This is the last gear of a wheel hub's reduction; it turns with the hub. Heights are from the face on which it seats.

- Drive: three steel pinions of 18 teeth, module 1, 20°, on fixed centres 49.5 mm from the hub's axis. Their teeth lie 4.2 to 16.8 mm up.
- Seat: a recess 142 mm in diameter in the hub's cover, with six M4 threads on a radius of 65.5 mm.
- Above: nylon gearwheels sweep right across the ring and its screws. Their teeth start 17.3 mm up, and their hubs, which reach 60.5 mm from the axis, 16.8 mm up.
- Assembly: the pinions enter from above, already mounted, and can't be seen.
- Torque: 68 N m rated, 175 peak, both ways.
- Greased and sealed; 400 a year.

The centres settle the teeth: 49.5 + 9 = 58.5 mm pitch radius, so 117 internal teeth at module 1. Their addendum is cut to 0.8.

At the peak each pinion pushes with 175 / 0.0585 / 3 = 1.0 kN. The ring is 15 mm thick, which puts 10.8 mm of face in mesh, lead-ins included, and leaves 2.3 mm under the nylon teeth and 1.8 under their hubs. Even a button head, 2.2 mm high, would nearly rub on the teeth, so the six M4 screws are countersunk. Each carries 175 / 0.0655 / 6 = 445 N. The countersinks leave less than 1 mm of metal to the outside, so the outside can't shrink.

The pinions go in blind, so the teeth's upper ends are coned back by 1.2 mm to lead them in.

The ring is turned from 42CrMo4 tube, broached, drilled and hardened. Hardening moves it a little, so the outside is ground last, to 141.85 mm for the recess.

The part in build123d (millimetres):

```python
"""Ring gear, drawn upside down: z = 0 is its upper face, where the pinions enter, and it seats on the face at z = 15."""

import math
from build123d import *

def sin(degrees):
    return math.sin(math.radians(degrees))


def cos(degrees):
    return math.cos(math.radians(degrees))


SIDES = (-1, 1)
UP = (Align.CENTER, Align.CENTER, Align.MIN)
CLEAR = {3: 3.2, 4: 4.5, 5: 5.5, 6: 6.6, 8: 9}  # clearance holes
SUNK_HEAD = 2.24  # ISO 10642, in diameters
WIDE_SLIP = 0.15
MODULE, BACKLASH, SUN_TEETH, PLANET_TEETH, PINION_TEETH = 1, 0.1, 18, 81, 18
RING_TEETH = SUN_TEETH + PLANET_TEETH + PINION_TEETH
TOOTH_LEAD = 1.2
RING_D = 142
RING_W = 15
RING_BOLT_R = 65.5
RING_BOLTS = 6
RING_ADDENDUM = 0.8


def evenly(count, start=0):
    return [start + 360 * k / count for k in range(count)]


def flank(teeth, low, high, thinner, count=4):
    """(radius, angle from the tooth's middle) along a 20 degree involute."""
    pitch = MODULE * teeth / 2
    base = pitch * cos(20)
    roll = lambda r: math.degrees(math.sqrt(r * r - base * base) / base - math.acos(base / r))
    half = math.degrees((math.pi * MODULE / 2 - thinner) / 2 / pitch) + roll(pitch)
    first = max(low, base)
    return [(r, half - roll(r)) for r in (first + (high - first) * k / (count - 1) for k in range(count))]


def gear_outline(teeth, below=1.25, above=1, thinner=BACKLASH):
    """Involute teeth, the first on +x."""
    root, tip = MODULE * (teeth / 2 - below), MODULE * (teeth / 2 + above)
    side = flank(teeth, root, tip, thinner)
    spot = lambda r, a: (r * cos(a), r * sin(a))
    edges = []
    for a in evenly(teeth):
        for s in SIDES:
            edges.append(Edge.make_spline([spot(r, a + s * half) for r, half in side]))
            if side[0][0] > root:
                edges.append(Edge.make_line(spot(root, a + s * side[0][1]), spot(side[0][0], a + s * side[0][1])))
        edges.append(Edge.make_three_point_arc(*[spot(tip, a + s * side[-1][1]) for s in (-1, 0, 1)]))
        edges.append(Edge.make_three_point_arc(*[spot(root, a + b) for b in (side[0][1], 180 / teeth, 360 / teeth - side[0][1])]))
    return Face(Wire(edges))


RING_TIPS = MODULE * (RING_TEETH / 2 - RING_ADDENDUM)


def ring_gaps():
    return gear_outline(RING_TEETH, RING_ADDENDUM, 1.25, -BACKLASH)


with BuildPart() as ring:
    Cylinder((RING_D - WIDE_SLIP) / 2, RING_W, align=UP)
    chamfer(ring.edges().filter_by(GeomType.CIRCLE), 0.5)
    extrude(ring_gaps(), amount=RING_W, dir=(0, 0, 1), mode=Mode.SUBTRACT)
    Cone(RING_TIPS + TOOTH_LEAD, RING_TIPS - TOOTH_LEAD, 2 * TOOTH_LEAD, align=UP, mode=Mode.SUBTRACT)  # leads the pinions in
    with Locations(Plane.YX), PolarLocations(RING_BOLT_R, RING_BOLTS, 90):
        CounterSinkHole(CLEAR[4] / 2, SUNK_HEAD * 4 / 2, counter_sink_angle=90)

result = ring.part
```
